When a prosthetic knee swings straight, a cam on its rear link must land on something solid in the head. There is one landing on the inner face of each aluminium cheek. Datum: the pivot axis on which head and link turn.

- Contact face: on a ray pointing rearward and 40° down, with the knee straight.
- Cam: aluminium, reaching from the link's hub to a radius of 14 mm and to 1 mm from the cheek.
- The hub beside it has a radius of 9 mm and must turn freely.
- The link's body passes 8 mm from the cheek.
- The cheek is 8 mm thick and reaches 17.5 mm below the pivot. Links swing close outside it, so nothing may project there.
- Load: 18.5 N m about the pivot on each side.
- One landing a step, three million steps. It should be replaceable.
- 100 a year.

At a radius of 12.5 mm, 18.5 N m makes 1.5 kN. The landing is small, about 3 × 5.5 mm, so the block is steel, milled from 42CrMo4 and blackened, while the cheek stays aluminium.

It is a ring sector about the pivot, from 9.4 to 16 mm radius and 66° wide. The inner radius clears the hub by 0.4 mm, and the radial end face meets the cam flat. At 6.5 mm thick it passes the link's body with 1.5 mm to spare.

Two M3 screws from outside hold it, with their heads sunk in the cheek. They would be weak in shear, so a tongue 4.9 mm wide and 2.3 mm high keys the block into a groove. Its end bears 1.5 kN / 11 mm², about 130 N/mm², which 7075 stands. The threads run through block and tongue, so the screws hold over more than the block's own thickness. Two screws free a worn block, but its cheek must come off the head first: the tongue needs 2.3 mm to leave the groove, and the link's body leaves it 1.5 mm.

The part in build123d (millimetres):

```python
"""Stop block. Drawn about the pivot axis; z = 0 is the face that bears on the cheek, and z points into the cheek.
In the knee, x points down and 17 degrees to the rear."""

import math
from build123d import *

STOP_R = (9.4, 16)
STOP_SPAN = 66
STOP_T = 6.5
STOP_CORNER = 1.5
STOP_SCREW_R, STOP_SCREW_SPAN = 12.5, 34
TONGUE_W, TONGUE_H, TONGUE_PLAY = 5, 2.3, 0.1  # keys the stop block into the cheek


def polar(centre, radius, angle):
    return (centre[0] + radius * math.cos(math.radians(angle)), centre[1] + radius * math.sin(math.radians(angle)))


STOP_HOLES = [polar((0, 0), STOP_SCREW_R, way * STOP_SCREW_SPAN / 2) for way in (-1, 1)]


def sector(centre, radius, start, end):
    with BuildSketch() as sketch:
        with BuildLine():
            rim = CenterArc(centre, radius, start, end - start)
            Polyline(rim @ 1, centre, rim @ 0)
        make_face()
    return sketch.sketch


def obround(a, b, width):
    with BuildSketch() as sketch:
        SlotCenterPoint((Vector(a) + Vector(b)) / 2, b, width)
    return sketch.sketch


with BuildPart() as block:
    with BuildSketch() as shape:
        add(sector((0, 0), STOP_R[1], -STOP_SPAN / 2, STOP_SPAN / 2))
        Circle(STOP_R[0], mode=Mode.SUBTRACT)
        fillet(shape.vertices(), STOP_CORNER)
    extrude(amount=-STOP_T)
    extrude(obround(*STOP_HOLES, TONGUE_W - TONGUE_PLAY), amount=TONGUE_H)
    with Locations(*STOP_HOLES):
        Hole(3 / 2)

result = block.part
```
